- Shuts the inner mouth of a drone's arm tube and keeps the leads off its sawn edge.
- The tube is aluminium with a 37 mm bore, and its end is square.
- Three leads pass through, parallel to the tube. Measured from its axis: two power leads of 5 mm, 7 mm to each side and 2 mm up; one command lead of 4 mm, on the centre line and 10 mm up.
- The leads must not slide or rattle as the arm vibrates.
- No load except the drag of the leads when the arm folds.
- Damp air with traces of crop chemicals.
- It goes in by hand and must stay there without other parts. 800 a year.

A soft plug can do all three jobs here: close the tube, hold itself and grip the leads. EPDM rubber suits the damp, and a disc cut from sheet by laser needs no mould.

The disc is 37.5 mm across for the 37 mm bore, so it is squeezed by 0.5 mm and stays in by friction. Each hole is 0.2 mm smaller than its lead: 4.8 mm for the two power leads and 3.8 mm for the command lead. That grips the insulation and keeps it from rubbing on metal. The holes stand exactly where the leads run, so none is bent at the mouth.

The sheet is 5 mm thick. At the closest point, between a power lead's hole and the command lead's, about 6 mm of rubber remains, so the holes do not tear into each other as the plug is pressed in.

The power leads end in lugs 10 mm wide, which cannot pass closed holes of 4.8 mm. So one plain laser cut runs from each of the three holes straight out to the rim: the finished leads are pressed in through the cuts, and then the plug goes into the tube. Each cut is about 0.2 mm wide, which makes 0.6 mm for the three. The squeeze in the bore shortens the rim by 1.6 mm, so it closes the cuts again and 1 mm is left to hold the plug.

CAD program (CadQuery, mm):

```python
"""Tube bush."""

import cadquery as cq

TUBE_D, TUBE_WALL = 40, 1.5
STRETCH = 0.5  # how much wider than the tube's bore the disc is, so that it is squeezed
TUBE_BUSH_T = 5
ARM_LEADS = [(-7, 2, 5), (7, 2, 5), (0, 10, 4)]  # across, up and diameter in a tube: plus, minus, command
SLIT_W, SLIT_ANGLES = 0.2, (180, 0, 90)  # one pass of the laser; each lead's way in from the rim, as its lug can't pass the hole

bush = cq.Workplane("XY").circle((TUBE_D - 2 * TUBE_WALL + STRETCH) / 2).extrude(TUBE_BUSH_T)
for (across, up, d), angle in zip(ARM_LEADS, SLIT_ANGLES):
    hole = cq.Workplane("XY").center(across, up).circle((d - 0.2) / 2).extrude(TUBE_BUSH_T)
    slit = (
        cq.Workplane("XY")
        .box(TUBE_D / 2, SLIT_W, TUBE_BUSH_T, centered=(False, True, False))
        .rotate((0, 0, 0), (0, 0, 1), angle)
        .translate((across, up, 0))
    )
    bush = bush.cut(hole).cut(slit)

result = bush
```
